The head and torso of a flat toy robot are one piece, which carries the artwork and ties the stand's two uprights together so that they can't turn on their round pegs. Four pins pass through it at the corners of a 40 mm square, whose middle is the datum; each has an 8.2 mm journal and a 12 mm button in front.

Between button and upright there are 2.2 mm, shared with a 1 mm thick limb that must swing freely behind. The limbs' roots, 10 mm in radius about each pin, should be hidden. The face must be at least 45 mm wide and the chest 65 mm. Stay within 145 mm above the datum and 60 mm below, and within 41 mm to each side so that the hands show. Indoor use, 20,000 a year.

One sheet of 1 mm printed card does both jobs, and leaves 0.2 mm of play for the limb behind. A steel-rule die cuts the outline and all four holes in one stroke, so their spacing doesn't depend on a second operation. The holes are 8.5 mm, which gives 0.3 mm on the journals, and the 12 mm buttons overlap them by up to 1.75 mm.

The torso is 75 mm wide. Its sides are 17.5 mm outboard of the pins, enough to cover the 10 mm roots, and its lower edge is 44.5 mm below the datum. The corners are rounded at 10 mm.

The head is 52 mm wide, or 65 mm over the ears, and its crown is 115 mm above the datum. Two small notches mark the neck but leave it 35 mm wide, since it alone carries the head. Their inner corners are rounded at 1.5 mm.

The model, in CadQuery:

```python
"""Body card. Head and torso in one, printed side up."""

import cadquery as cq

PITCH = 10  # also the section of every bar
FRAME_COLUMNS = 5
FRAME_WIDTH = FRAME_COLUMNS * PITCH
RAIL_X = (FRAME_WIDTH - PITCH) / 2
ROD_CELLS = 15
FRONT_HOLES = [(cell + 0.5) * PITCH for cell in range(0, ROD_CELLS - 1, 2)]
CARD = 1
EYE_D = 8.5  # every punched hole
HIP_Z = PITCH + FRONT_HOLES[4]
SHOULDER_Z = PITCH + FRONT_HOLES[6]
PIVOTS = [(x, z) for z in (SHOULDER_Z, HIP_Z) for x in (-RAIL_X, RAIL_X)]
BODY_Z = (HIP_Z + SHOULDER_Z) / 2
TORSO_HALF, TORSO_BOTTOM, TORSO_TOP, TORSO_R = 37.5, -44.5, 35, 10
NECK_HALF, NECK_NOTCH, NECK_R = 17.5, 2.8, 1.5
HEAD_HALF, CHIN, CHIN_R, CROWN, CROWN_R = 26, 40.5, 3, 115, 15
EAR_BOTTOM, EAR_TOP, EAR_OUT = 54, 82, 6.5
BODY_SIDE = [  # corners: x, y, radius
    (TORSO_HALF, TORSO_BOTTOM, TORSO_R),
    (TORSO_HALF, TORSO_TOP, TORSO_R),
    (NECK_HALF, TORSO_TOP, NECK_R),
    (NECK_HALF, TORSO_TOP + NECK_NOTCH, NECK_R),
    (HEAD_HALF, CHIN, CHIN_R),
    (HEAD_HALF, EAR_BOTTOM, 5),
    (HEAD_HALF + EAR_OUT, EAR_BOTTOM + EAR_OUT, 9),
    (HEAD_HALF + EAR_OUT, EAR_TOP - EAR_OUT, 8),
    (HEAD_HALF, EAR_TOP, 12),
    (HEAD_HALF, CROWN, CROWN_R),
]
BODY_OUTLINE = BODY_SIDE + [(-x, y, radius) for x, y, radius in reversed(BODY_SIDE)]
BODY_HOLES = [(x, z - BODY_Z) for x, z in PIVOTS]


def rounded_plate(corners, thickness):
    """A polygonal plate with a radius of its own at each corner."""
    plate = cq.Workplane("XY").polyline([(x, y) for x, y, _ in corners]).close().extrude(thickness)
    for x, y, radius in corners:
        corner = cq.selectors.NearestToPointSelector((x, y, thickness / 2))
        plate = plate.edges(corner).fillet(radius)
    return plate


card = (
    rounded_plate(BODY_OUTLINE, CARD)
    .faces(">Z")
    .workplane(origin=(0, 0, 0))
    .pushPoints(BODY_HOLES)
    .hole(EYE_D)
)

result = card
```
